An inertial sensor module tells a robot's mast which way is up. It must lie flat in its pocket, but the solder joints on its underside prevent that. Design the piece that goes between.

The module is 16 x 21 x 1.6 mm, and its tallest part stands 2.5 mm above the board. From its centre, its two screw holes are at x = 5, y = ±7.5. The solder joints run along the opposite edge, from x = -7.7 to -5.2, and stand about 1 mm proud.

The pocket is 16.4 x 21.4 mm and 7 mm deep, and nothing may rise above its rim. Two 2.9 x 9.5 mm tapping screws go through module and base into blind holes 6.6 mm deep. The load is a few grams. Fifty a year, indoors.

Height decides this piece. The module and its tallest part take 4.1 of the pocket's 7 mm, so the base may be up to 2.9 mm thick. Under 1.3 mm the screws would reach the bottom of their holes before they clamp. At 2 mm the stack ends 0.9 mm below the rim, and the screws stop 0.7 mm short of the bottom.

The outline is the module's own, 16 x 21 mm with 1 mm corners, which leaves 0.2 mm a side in the pocket.

A channel 3.5 mm wide and 1.2 mm deep runs the full length of the edge with the solder joints. It leaves a 0.8 mm floor, and the module rests on the flat remainder. The two screw holes are 3.4 mm, so the threads bite only in the pocket's floor.

It is printed flat and solid in PETG.

The part in build123d (millimetres):

```python
"""Inertial base."""

from build123d import *

CLEAR = {2: 2.4, 2.5: 2.9, 3: 3.4, 4: 4.5, 6: 6.6}  # clearance holes
IMU_BASE = 2
IMU_W = 16
IMU_L = 21
IMU_HOLES = (5, 7.5)
CUT = Mode.SUBTRACT
SIDES = (1, -1)  # signs of y for the two screw holes


def both(half):
    return -half, half


def block(xs, ys, zs, mode=Mode.ADD):
    with Locations((sum(xs) / 2, sum(ys) / 2, sum(zs) / 2)):
        Box(abs(xs[1] - xs[0]), abs(ys[1] - ys[0]), abs(zs[1] - zs[0]), mode=mode)


def circles(spots, d):
    with Locations(*spots):
        Circle(d / 2, mode=CUT)


IMU_SPOTS = [(IMU_HOLES[0], s * IMU_HOLES[1]) for s in SIDES]

with BuildPart() as base:
    with BuildSketch():
        RectangleRounded(IMU_W, IMU_L, 1)
        circles(IMU_SPOTS, CLEAR[3])
    extrude(amount=IMU_BASE)
    block((-IMU_W / 2, -4.5), both(IMU_L), (0.8, IMU_BASE), CUT)  # room for the solder joints

result = base.part
```
